Inside the base axis of a robot, a support must hold the motor end of a ball screw: two 15 x 32 x 9 mm angular contact bearings side by side, with a peak thrust of 2,030 N either way. It stands on two milled seats 10 mm above the base's underside, between 41.5 and 62 mm either side of the centreline, with M6 threads at ±55 mm and 3 mm dowels at ±46.5 mm in line across the base; the screw's axis is 41 mm above the underside. Toward the nut it carries a bearing cap on M4 screws at 39 x 28 mm around the axis and two M5 buffers at ±34.5 mm, 46 mm up, which take 25 J over 10 mm if a drive fails; the top cover is 69 mm up, and 150 sets are built a year.

The bearing bore must be parallel to the seats and at the right height, so the block is milled and bored from 6061-T6.

The 32 mm H7 seat is 17.4 mm deep for a pair 18 mm wide, so the outer rings stand 0.6 mm proud and the cap clamps them, clear of the block. A 28 mm hole behind leaves a 2 mm shoulder and 4.6 mm of metal, which makes the block 22 mm thick.

The body is 86 mm wide to carry the buffers. Feet 12 mm high widen it to 123 mm, just inside the seats, with one M6 screw in each. The inside corners have a 5.5 mm radius.

The foot is short for the height. Peak thrust tips the block with 2,030 × 31 mm = 63 N m. Over the 11 mm from screw to edge, that is 2.9 kN a screw. A drive failure brings about 5 kN at the buffers and some 8 kN a screw, near the preload of an M6, so this case must be tested.

CAD program (CadQuery, mm):

```python
"""X bearing block: x across from the base's centreline, y up from the base's underside, z from the block's nut side toward the motor."""

import cadquery as cq

PITCH = {4: 0.7, 5: 0.8}  # ISO 261 coarse
CLEARANCE = {6: 6.6}  # ISO 273 medium
RUN_OUT = 3  # pitches of drilled hole under a blind thread
LEAD_IN = 0.5
INSIDE_R = 5.5  # milled inside corners
BEARINGS = {"7002": (15, 32, 9)}
BUFFER_STUD = 6
END_DOWEL = 3
CAP_NIP = 0.6

t, width, top = 22, 86, 62
feet, foot_h = 123, 12
screw, dowel = 55, 46.5
axis, seat = 41, 10
cap_screws = (4, 39, 28)
buffer_stud = 5
drive_buffer = (34.5, 46)

foot = seat + foot_h
_, outer, bearing_w = BEARINGS["7002"]


def tapped(size, depth):
    """The core hole of a blind thread: its diameter and depth below the thread."""
    return size - PITCH[size], depth + RUN_OUT * PITCH[size]


def tap_holes(size, depth, spots):
    """Blind threaded holes from the nut side, to be cut from the block."""
    core_d, core_depth = tapped(size, depth)
    threads = cq.Workplane("XY").pushPoints(spots).circle(size / 2).extrude(depth)
    cores = cq.Workplane("XY").pushPoints(spots).circle(core_d / 2).extrude(core_depth)
    return threads.union(cores)


part = (
    cq.Workplane("XY")
    .polyline([
        (feet / 2, seat), (feet / 2, foot), (width / 2, foot), (width / 2, top),
        (-width / 2, top), (-width / 2, foot), (-feet / 2, foot), (-feet / 2, seat),
    ])
    .close()
    .extrude(t)
)
part = (
    part.edges("|Z")
    .edges(cq.selectors.BoxSelector((-width / 2 - 1, foot - 1, -1), (width / 2 + 1, foot + 1, t + 1)))
    .fillet(INSIDE_R)
)
part = part.edges("|Z and >Y").fillet(4)
part = part.edges("|Z and (<X or >X)").fillet(1)

# bearing seat and shoulder
seat_deep = 2 * bearing_w - CAP_NIP
shoulder_r = (outer - 4) / 2
bore = (
    cq.Workplane("XZ", origin=(0, axis, 0))
    .polyline([
        (0, 0), (outer / 2 + LEAD_IN, 0), (outer / 2, LEAD_IN), (outer / 2, seat_deep),
        (shoulder_r, seat_deep), (shoulder_r, t), (0, t),
    ])
    .close()
    .revolve(360, (0, 0, 0), (0, 1, 0))
)
part = part.cut(bore)

# cap screws
size, dx, dy = cap_screws
part = part.cut(tap_holes(size, 9.5, [(i * dx / 2, axis + j * dy / 2) for i in (-1, 1) for j in (-1, 1)]))

# buffers
x, y = drive_buffer
part = part.cut(tap_holes(buffer_stud, BUFFER_STUD + 1.5, [(-x, y), (x, y)]))

# screw holes
part = part.cut(
    cq.Workplane("XZ", origin=(0, foot, t / 2))
    .pushPoints([(-screw, 0), (screw, 0)])
    .circle(CLEARANCE[6] / 2)
    .extrude(foot_h)
)

# dowels
part = part.cut(
    cq.Workplane("XZ", origin=(0, seat, t / 2))
    .pushPoints([(-dowel, 0), (dowel, 0)])
    .circle(END_DOWEL / 2)
    .extrude(-7)
)

result = part
```
